A robot's door swings through 60° on two steel arms, and each arm needs a bearing on the M5 pivot screw that passes through the side wall. Measured outward from the wall's outer face, the arm lies from 3 to 8 mm, has a reamed 8 mm bore, and must turn freely after the screw has been tightened against a 10 mm washer on its outer side. The worst load is about 175 N across the axis, when a hand presses the open door against its stop with 25 N at 452 mm, a gas spring 76 mm from the pivot takes 25 x 452 / 76 = 149 N, and the hand's own 25 N is added; the place is dry, is not serviced, and takes 600 bushes a year.

The screw has to be tight while the arm stays free, so the bush takes the clamping and the arm turns on it. Free-cutting brass runs well against the steel arm without regular greasing, and the shape is turned and drilled from bar in one clamping, then parted off and faced.

The journal is 7.95 mm in diameter, 0.05 mm less than the arm's bore. It is 5.2 mm long for a 5 mm arm, so the washer seats on the bush and leaves the arm 0.2 mm of end play. Under 175 N the bearing pressure is 175 / (7.95 x 5) = 4.4 N/mm², which is low for brass.

A collar 3 mm thick holds the arm off the wall. At 14 mm in diameter it gives the arm a face 3 mm wide to run against. The 5.2 mm bore fits the M5 screw closely, which keeps the door in line.

CAD program (FreeCAD, mm):

```python
"""Pivot bush."""

import FreeCAD as App
import Part
from FreeCAD import Vector

SHEET = 2
INNER = 320
OUTER = INNER + SHEET
DOOR_ARM_X = 325
DOOR_ARM_T = 5


def turned(*points):
    """Revolves a profile of (diameter, z) about Z."""
    corners = [Vector(d / 2, 0, z) for d, z in points]
    face = Part.Face(Part.makePolygon(corners + corners[:1]))
    return face.revolve(Vector(0, 0, 0), Vector(0, 0, 1), 360)


collar = DOOR_ARM_X - OUTER
eye = DOOR_ARM_T

result = turned((5.2, 0), (14, 0), (14, collar), (7.95, collar), (7.95, collar + eye + 0.2), (5.2, collar + eye + 0.2))
Part.show(result)
```
